Above the hydraulic pump of a small loader, something has to carry its 17.5 kg valve block, and come away together with the block when the pump needs work; 40 a year. From the point below the block's middle, two shelves support it at 165 mm to left and right, each 70 mm wide and 260 mm long with M10 threads 100 mm to front and rear; the block's foot is 252 × 160 mm and 4 mm thick, with holes for M8 × 12 bolts at 110 mm lengthwise and 68 mm sideways; the side walls are 400 mm apart. Jolts reach about 5 g, in oil mist and dust.

A flat plate laid across both shelves is enough. At 5 g the block weighs 860 N, and in the middle of a 330 mm span that bends a plate 260 mm wide and 8 mm thick to about 26 MPa.

The thickness comes from the threads rather than from strength. An M8 × 12 bolt through a 4 mm foot leaves 8 mm of thread, and 8 mm of S355 takes all of it, with no nuts to hold from below above the pump. So the block is bolted on at the bench, and the two go in and out as one.

The plate is laser cut, 260 × 380 mm, with corners of 12 mm radius, which leaves 10 mm to each side wall. Four M8 threads match the foot. Four plain 11 mm holes for the M10 bolts lie 25 mm from the ends and clear of the block, where a spanner reaches them from above.

The model, in build123d:

```python
"""Valve bridge."""

from build123d import *

SIDES = (-1, 1)  # left, right
SHELF, SHELF_PITCH, SHELF_Y = (260, 70, 10), 200, 165
BRIDGE_T = 8
VALVE_FEET = (110, 68)


def four(a, b):
    """The corners of a bolt pattern; two places where one half spacing is 0."""
    return sorted({(i * a + 0, j * b + 0) for i in SIDES for j in SIDES})


def holes(places, diameter):
    """A round face at each place."""
    return [Face(Wire.make_circle(diameter / 2, Plane((x, y, 0)))) for x, y in places]


with BuildPart() as bridge:
    with BuildSketch():
        RectangleRounded(SHELF[0], 2 * SHELF_Y + 50, 12)
        add([*holes(four(SHELF_PITCH / 2, SHELF_Y), 11), *holes(four(*VALVE_FEET), 8)], mode=Mode.SUBTRACT)
    extrude(amount=BRIDGE_T)

result = bridge.part
```
